Six lines run from the back of a robot's lower arm, and this part holds them where they pass the forearm, which folds down just ahead of them. From the middle of the cable exit on the arm's machined bed, the bed reaches 27 mm forward, 39 mm back and 47 mm each way along the arm; an entry frame lies over the exit, with a flange 52 mm fore and aft by 80 mm, a body of 23.6 x 69.6 mm that passes into the arm, and two M4 screws 19 mm ahead and behind. A clamp block, 88 mm along the arm, 20 mm along the cables and 18 mm high, with two M5 screws 76 mm apart, must sit with its middle 140 mm off the bed. Cable pull reaches 50 N, the place is dusty, and 300 are needed a year.

The forearm comes from the front, so the support stands behind the cables: an L of 4 mm S235, laser-cut and bent once, then zinc-plated against rust.

The foot lies under the entry frame and shares its two M4 screws, so the arm needs no further holes. A 24 x 70 mm slot lets the frame's body through. The foot reaches 26 mm forward and 38 mm back, inside the bed, and the 4 mm inside bend starts 4 mm behind the frame's flange.

The leg is 92 mm wide, 2 mm more than the clamp on each side, and ends 152 mm up, just past it. Two M5 holes are tapped straight into the sheet; its 4 mm gives five threads, enough for a cable clamp. A pull of 50 N at 140 mm bends the leg with 7 N m, which is 29 MPa across 92 x 4 mm.

The model, in CadQuery:

```python
"""Harness bracket. Its foot lies on z = 0 round the entry's slot, and its leg stands up at +x."""

import cadquery as cq

CLEARANCE = {3: 3.4, 4: 4.5, 5: 5.5, 6: 6.6, 8: 9, 10: 11, 12: 13.5}
CLAMP_PITCH = 76
CLAMP_HOLES = [(0, y * CLAMP_PITCH / 2) for y in (-1, 1)]
CLAMP_TAP = 5
ENTRY_SLOT = (70, 24)
ENTRY_FLANGE = (80, 52)
ENTRY_CORNER = 10
ENTRY_SCREW = 4
ENTRY_HOLES = [(0, -19), (0, 19)]
STRAP_THICK, STRAP_BEND, STRAP_WIDTH, STRAP_CORNER = 4, 4, 92, 8
STRAP_TOE, STRAP_HEEL, STRAP_CLAMP, STRAP_REACH = ENTRY_FLANGE[1] / 2, 38, 140, 152

inside = STRAP_HEEL - STRAP_THICK
outer_bend = STRAP_BEND + STRAP_THICK

bracket = (
    cq.Workplane("XZ")
    .moveTo(-STRAP_TOE, 0)
    .lineTo(STRAP_HEEL - outer_bend, 0)
    .tangentArcPoint((STRAP_HEEL, outer_bend), relative=False)
    .lineTo(STRAP_HEEL, STRAP_REACH)
    .lineTo(inside, STRAP_REACH)
    .lineTo(inside, STRAP_THICK + STRAP_BEND)
    .tangentArcPoint((inside - STRAP_BEND, STRAP_THICK), relative=False)
    .lineTo(-STRAP_TOE, STRAP_THICK)
    .close()
    .extrude(STRAP_WIDTH / 2, both=True)
    .edges("(|Z and <X) or (|X and >Z)")
    .fillet(STRAP_CORNER)
)

entry_slot = (
    cq.Workplane("XY")
    .rect(ENTRY_SLOT[1], ENTRY_SLOT[0])
    .extrude(STRAP_THICK)
    .edges("|Z")
    .fillet(ENTRY_CORNER)
)
entry_holes = (
    cq.Workplane("XY")
    .pushPoints([hole[::-1] for hole in ENTRY_HOLES])
    .circle(CLEARANCE[ENTRY_SCREW] / 2)
    .extrude(STRAP_THICK)
)
# of the clamp, on the harness bracket's leg
clamp_holes = (
    cq.Workplane("YZ", origin=(inside, 0, STRAP_CLAMP))
    .pushPoints([hole[::-1] for hole in CLAMP_HOLES])
    .circle(CLAMP_TAP / 2)
    .extrude(STRAP_THICK)
)

result = bracket.cut(entry_slot).cut(entry_holes).cut(clamp_holes)
```
